A motor's spring-applied brake needs a fixed face for its lined disc to press on; the shield behind that face is soft aluminium.
- Datum: the shield's flat seat, on the axis; rearward is positive. The seat lies in a bore of 148.03 and has a central hole of 50.
- Lining: ring 118 x 90, pressed on with 3,000 N; up to 63 Nm on this face.
- A circlip 34 across turns at 2.8 to 4, and a toothed hub 48 across from 4 on.
- Three M6 screws pass on radius 66.5 at 30, 150 and 270°, each in a spacer with a 12 mm foot that presses forward with 8 kN. A 6 mm dowel passes on the same radius at 210°.
- Dry, with lining dust. 3,000 a year.

The shield backs the whole plate, so it hardly bends. It has to be hard-wearing, flat and parallel. I cut it by laser from C45 sheet and grind both faces to 3.8 thick; 3,000 flat rings a year need no press tool.

The outside is 147, which drops into the 148.03 bore. The inside is 70, well clear of the turning circlip and hub, and still 10 mm inside the lining's edge, so the lining bears over its full width.

The spacers' feet clamp the plate to its seat, and it needs no fastening of its own. Their 24 kN holds 24,000 x 0.12 x 0.0665 = 190 Nm by friction, three times the 63 Nm on this face. So the three screw holes can be plain 6.6 clearance holes. The dowel's hole is 6.6 too, since the dowel locates other parts and should not fight the screws here.

CAD program (build123d, mm):

```python
"""Friction plate."""

from math import cos, radians, sin
from build123d import *

CLEARANCE = {3: 3.4, 4: 4.5, 5: 5.5, 6: 6.6, 8: 9}
BRAKE_PLATE_D = 147
FRICTION_T = 3.8
FRICTION_BORE = 70
BRAKE_SCREW = 6
BRAKE_SCREW_R = 66.5
BRAKE_SCREW_ANGLES = (30, 150, 270)
BRAKE_DOWEL, BRAKE_DOWEL_ANGLE = (6, 45), 210  # dowel ISO 2338: diameter and length, then its angle on the screws' radius


def polar(r, angle):
    return r * cos(radians(angle)), r * sin(radians(angle))


BRAKE_DOWEL_XY = polar(BRAKE_SCREW_R, BRAKE_DOWEL_ANGLE)
BRAKE_SCREW_PLACES = [polar(BRAKE_SCREW_R, a) for a in BRAKE_SCREW_ANGLES]


def brake_plate(bore, hole):
    with BuildSketch() as sketch:
        Circle(BRAKE_PLATE_D / 2)
        Circle(bore / 2, mode=Mode.SUBTRACT)
        with Locations(*BRAKE_SCREW_PLACES):
            Circle(hole / 2, mode=Mode.SUBTRACT)
        with Locations(BRAKE_DOWEL_XY):
            Circle(CLEARANCE[BRAKE_DOWEL[0]] / 2, mode=Mode.SUBTRACT)
    return sketch.sketch


with BuildPart() as plate:
    extrude(brake_plate(FRICTION_BORE, CLEARANCE[BRAKE_SCREW]), FRICTION_T)

result = plate.part
```
